- Follows the flank of a hardened wedge and passes its push to a jaw lever.
- Datum: the axle's centre. The axle is a hardened 5 mm dowel.
- A K 5x8x8 needle cage runs on the axle: 1.5 mm needles, 7.7 mm wide, no outer ring.
- With the jaws closed, the wedge's flank lies 5.5 mm from the datum.
- The lever's fork is 8 mm wide and must not pinch the roller.
- Force on the flank: 819 N in a normal cut, up to 1,640 N if only one jaw meets work.
- Greased once for a million cycles; 600 a year.

The cage has no outer ring, so this part must be a raceway inside and a cam roller outside. That calls for bearing steel: 100Cr6, turned, hardened through and ground all over.

The flank's distance gives 11 mm outside. The bore is 8.03 mm, which is 5 mm for the axle, two needles and 0.03 mm. An m6 dowel is about 0.008 mm over 5 mm, so some 0.02 mm of play is left. A wall of almost 1.5 mm remains.

It is 7.8 mm wide, so 0.2 mm is free in the fork and the needles are still covered. Edges are chamfered by 0.3 mm, so they don't dig into the wedge.

On the remaining 7.2 mm, 819 N makes 114 N/mm. The contact pressure is then about √(114 × 115,400 / (π × 5.5)) = 870 MPa, and some 1,230 MPa in the one-sided case. Soft steel would indent; hardened 100Cr6 doesn't.

The part in CadQuery (millimetres):

```python
"""Roller. It stands on z = 0; the axle's centre, the brief's datum, is at z = 3.9."""

import cadquery as cq

LEAD = 0.3
ROLLER_D = 11
ROLLER_W = 7.8
AXLE_D = 5
NEEDLE_D = 1.5
ROLLER_BORE = AXLE_D + 2 * NEEDLE_D + 0.03  # the needles' outer raceway

result = (
    cq.Workplane("XY")
    .circle(ROLLER_D / 2)
    .circle(ROLLER_BORE / 2)
    .extrude(ROLLER_W)
    .edges("%CIRCLE")
    .chamfer(LEAD)
)
```
